Wanted: a door panel to close the right side of a toy buggy's tubular cage, 200,000 a year. It is there for looks and to cover two cage screws.

Datum: car centre on the floor, x to the left, y rearward, z up, in mm. The cage offers three bosses, 4.6 across, with flat ends at x -41 and pilots for 2.0 mm tapping screws at (y, z) = (-42, 80), (25.5, 80) and (27, 102). The screws to be covered are at (-28, 80.5) and (16, 80.5), in bosses 7 across that end at the same x.

The cage's waist bar runs at z 111, is 3.8 thick and should stay visible. A post of the same thickness runs up behind the door from (-35, 78) to (-32, 111), 0.3 inside the bosses' ends. Another, just as deep, runs behind the door's front edge from (-42, 78) to (-48, 98). The steered front tyre sweeps back to y -53. Children grab the car here, and it scrapes along walls.

A flat panel is enough, since all five bosses end in one plane. I make it 1.3 mm thick in grey ABS, which keeps a good surface and needs no paint.

The outline runs from y -49.5 to 36 and from z 76.5 to 106. It hides both cage screws, leaves the waist bar in view and stays 3.5 mm behind the tyre's sweep. The slanted front and rear edges give it the look of a door.

Three screws in 2.2 mm holes hold it, so it can't rock. The two cage screw bosses touch it as well. One that stands 0.1 mm high lifts the panel by that much only 4 mm from a screw's head, which puts up to 30 MPa on ABS that bears about 40. This fades as the plastic creeps. The upper front corner has no screw. When a hand presses there, the panel bends 0.3 mm and rests on the front bar and the post behind.

The corners are rounded to 1.5 mm and the edges slope by 3 degrees. That lets the panel leave a simple two-part mould. But the slope takes only 0.07 mm off the outer edge, which alone would leave this square to hands and walls. So I round it to 0.5 mm all round.

CAD program (build123d, mm):

```python
"""Right door."""

from math import radians, tan
from build123d import *

DRAFT = 1
CLEAR_SMALL = 2.2
NODE_D = 4.4
CAGE_X = 38.8
PANEL, DOOR_X = 1.3, CAGE_X + NODE_D / 2
DOOR = [(-44.5, 76.5), (28, 76.5), (36, 103), (31, 106), (-30, 106), (-49.5, 95.5)]
DOOR_SCREWS = [(-42, 80), (25.5, 80), (27, 102)]


def outline(points, r=0):
    clockwise = sum(a[0] * b[1] - a[1] * b[0] for a, b in zip(points, points[1:] + points[:1])) < 0
    with BuildSketch() as sketch:
        Polygon(*(points[::-1] if clockwise else points), align=None)
        if r:
            fillet(sketch.vertices(), r)
    return sketch.sketch


def discs(points, d):
    with BuildSketch() as sketch:
        with Locations(*[tuple(p[:2]) for p in points]):
            Circle(d / 2)
    return sketch.sketch


def pad(sketch, z0, z1, mode=Mode.ADD, draft=DRAFT, on=Plane.XY):
    """Extrudes a sketch from z0 to z1. It narrows on the way by the draft, or widens if that is negative."""
    high, solids = abs(z1 - z0), []
    start, end = (z1, z0) if draft < 0 else (z0, z1)
    for face in sketch.faces():
        if draft < 0:
            face = Face(face.outer_wire().offset_2d(high * tan(radians(-draft)), kind=Kind.INTERSECTION))
        solid = Solid.extrude_taper(face, (0, 0, high), abs(draft)) if draft else Solid.extrude(face, (0, 0, high))
        solids.append(on.offset(start) * (solid if end > start else solid.mirror(Plane.XY)))
    add(solids, mode=mode)


def pocket(sketch, z0, z1, draft=0, on=Plane.XY):
    pad(sketch, z0, z1, Mode.SUBTRACT, draft, on)


def holes(points, d, z0, z1, draft=0, on=Plane.XY):
    pocket(discs(points, d), z0, z1, draft, on)


sx = -1

with BuildPart() as panel:
    pad(outline(DOOR, 1.5), DOOR_X, DOOR_X + PANEL, draft=3, on=Plane.YZ)
    fillet(panel.faces().sort_by(Axis.X)[-1].edges(), 0.5)  # the outer edge, which meets hands and walls
    holes(DOOR_SCREWS, CLEAR_SMALL, DOOR_X, DOOR_X + PANEL, on=Plane.YZ)
    if sx < 0:
        mirror(about=Plane.YZ, mode=Mode.REPLACE)

result = panel.part
```
